- A rack shelf's rear bracket slides along a fixed rail during fitting and is then locked. This piece guides it and locks it.
- Datum: outer face of the bracket.
- Bracket: 2.5 mm steel with a 7 mm wide slot.
- Stud: M4, fixed in the rail behind the bracket, ending 3.0 mm outside the datum.
- Rack post: 3.5 mm outside the datum; the piece must pass it.
- Tightened from outside with a spanner.
- Vertical load up to about 135 N; the setting must hold along the slot.
- Indoor. Four per shelf: 12,000 a year.

The piece has two jobs in very little height: guide the slot when loose, and clamp the bracket when tight.

A round shoulder of 6.5 mm diameter runs in the 7 mm slot with 0.5 mm of play. It is 2 mm long, shorter than the bracket is thick, so the head presses on the bracket before the shoulder reaches the rail. Friction then holds the setting.

The hexagon head is 12 mm across flats, which gives 2.5 mm of bearing on each side of the slot. At 3.2 mm thick it passes the post by 0.3 mm. The M4 thread runs through head and shoulder, 5.2 mm in all, and the stud fills 5 mm of it. A plain nut would have only the 3 mm outside the bracket.

Brass C360 hexagon bar comes with the flats finished. Shoulder, drilling, tapping, chamfer and parting-off are done in one chucking, which keeps shoulder and thread concentric.

The model, in CadQuery:

```python
"""Bracket nut. A tapped brass hexagon with a round shoulder for the slot; z = 0 is the face that bears on the bracket."""

import math

import cadquery as cq

THREAD = 4
BRACKET_SLOT_W, BRACKET_PLAY = 7, 0.5
NUT_AF, NUT_HEAD = 12, 3.2
NUT_SHOULDER_D, NUT_SHOULDER_L = BRACKET_SLOT_W - BRACKET_PLAY, 2  # shorter than the bracket is thick, so the nut clamps

cone = cq.Solid.makeCone(NUT_AF / 2 + NUT_HEAD, NUT_AF / 2, NUT_HEAD)
shoulder = cq.Workplane("XY").circle(NUT_SHOULDER_D / 2).extrude(-NUT_SHOULDER_L)

nut = (
    cq.Workplane("XY")
    .polygon(6, NUT_AF / math.cos(math.pi / 6))
    .extrude(NUT_HEAD)
    .intersect(cq.Workplane(obj=cone))
    .union(shoulder)
    .faces(">Z")
    .workplane(origin=(0, 0, NUT_HEAD))
    .hole(THREAD)
)

result = nut
```
